- Pads the inside of a metal cuff that pushes a patient's thigh forward in a powered leg brace.
- The cuff is a hook of 5 mm plate, 60 mm high. Datum: the middle between its two screws on the outer side of the thigh. They sit one behind the other, 26 mm apart, and their 9.5 mm heads stand on the inner face and must stay reachable. The plate begins 22 mm ahead of the datum.
- From there the inner face runs straight back and turns behind the thigh with a 45.5 mm radius, its rear face 69.5 mm behind the datum. After 31.5 mm of flat it curves forward with a 58.5 mm radius and ends after 45°.
- The patient must not feel the cuff's edges or its end.
- The other leg's side begins 148 mm inward of the cuff's straight inner face.
- Push: up to 435 N.
- Comes off for cleaning. 200 a year.

A thigh pressed on bare plate would feel its edges first, so the liner has to be larger than the cuff wherever skin can reach. It is 70 mm high and stands 5 mm proud of both edges. Behind the thigh it carries on for 65° of the last bend, 20° past the end of the metal. That still leaves about 17 mm to the other leg's side.

At the outer side it begins 27 mm ahead of the datum, 5 mm past the plate. A liner that began behind the rear screw's head, 20 mm behind the datum, would need no holes, but it would leave the front 42 mm of the plate bare, and the side of the thigh could press on its edges, its front end and the heads. An 11 mm hole over each head lets the key in; the heads are 2.75 mm high, and so lie about 5 mm below the face of the foam.

The foam is 8 mm thick. Only the part with metal behind it takes the push of 435 N: some 107 × 60 mm, seen from behind. That makes about 68 kPa, so it has to be a firm grade. The blank is a strip about 213 mm long with two holes, cut flat and set over a form to the cuff's curve. No screw holds it: it sits on self-adhesive hook-and-loop tape and peels off for cleaning.

The model, in OpenSCAD:

```openscad
/*
Thigh liner, drawn for the left leg.

X points outward, Y backward and Z up. The origin lies 29 mm outward of the datum on the cuff's inner face.
*/

$fn = 192;

CUFF_REAR = 72;
CUFF_INNER = -171;
YOKE_BACK = -24;
CUFF_T = 3;
CUFF_PLATE = 5;
CUFF_SCREW_Y = 13;
HEAD_HOLE = 11;  // over the 9.5 mm heads of the cuff's screws

CUFF_X = YOKE_BACK - CUFF_PLATE / 2;
CUFF_OUT = (CUFF_PLATE + CUFF_T) / 2;
CUFF_R = 61;
LINER = 8;

CORNER_R = 48;
START_Y = -27;  // begins 5 mm past the plate's front end
TURN = 65;
END_STRAIGHT = 3;

inward = (CUFF_PLATE + LINER) / 2;
thickness = LINER;
width = 70;

function on_circle(pcd, angle) = pcd / 2 * [cos(angle), sin(angle)];

function arc(centre, radius, start, end) =
    let (steps = ceil($fn * (end - start) / 360))
    [for (i = [0:steps]) centre + on_circle(2 * radius, start + (end - start) * i / steps)];

// Round the back of the thigh, inward from the cuff's middle layer; it ends just past the inner bend.
function hook_course(inward, start_y, turn) =
    let (
        outer_bend = arc([CUFF_X - CORNER_R, CUFF_REAR - CORNER_R], CORNER_R - inward, 0, 90),
        inner_bend = arc([CUFF_INNER + CUFF_OUT + CUFF_R, CUFF_REAR - CUFF_R], CUFF_R - inward, 90, 90 + turn)
    )
    concat(
        [[CUFF_X - inward, start_y]],
        outer_bend,
        inner_bend,
        [inner_bend[len(inner_bend) - 1] + on_circle(2 * END_STRAIGHT, 180 + turn)]
    );

// The section of the sheet that is bent along the course.
module strip() {
    outside = hook_course(inward - thickness / 2, START_Y, TURN);
    inside = hook_course(inward + thickness / 2, START_Y, TURN);
    polygon(concat(outside, [for (i = [len(inside) - 1:-1:0]) inside[i]]));
}

difference() {
    linear_extrude(width, center = true)
        strip();
    for (y = [-CUFF_SCREW_Y, CUFF_SCREW_Y])
        translate([CUFF_X - inward, y, 0])
            rotate([0, 90, 0])
                cylinder(d = HEAD_HOLE, h = 2 * LINER, center = true);
}
```
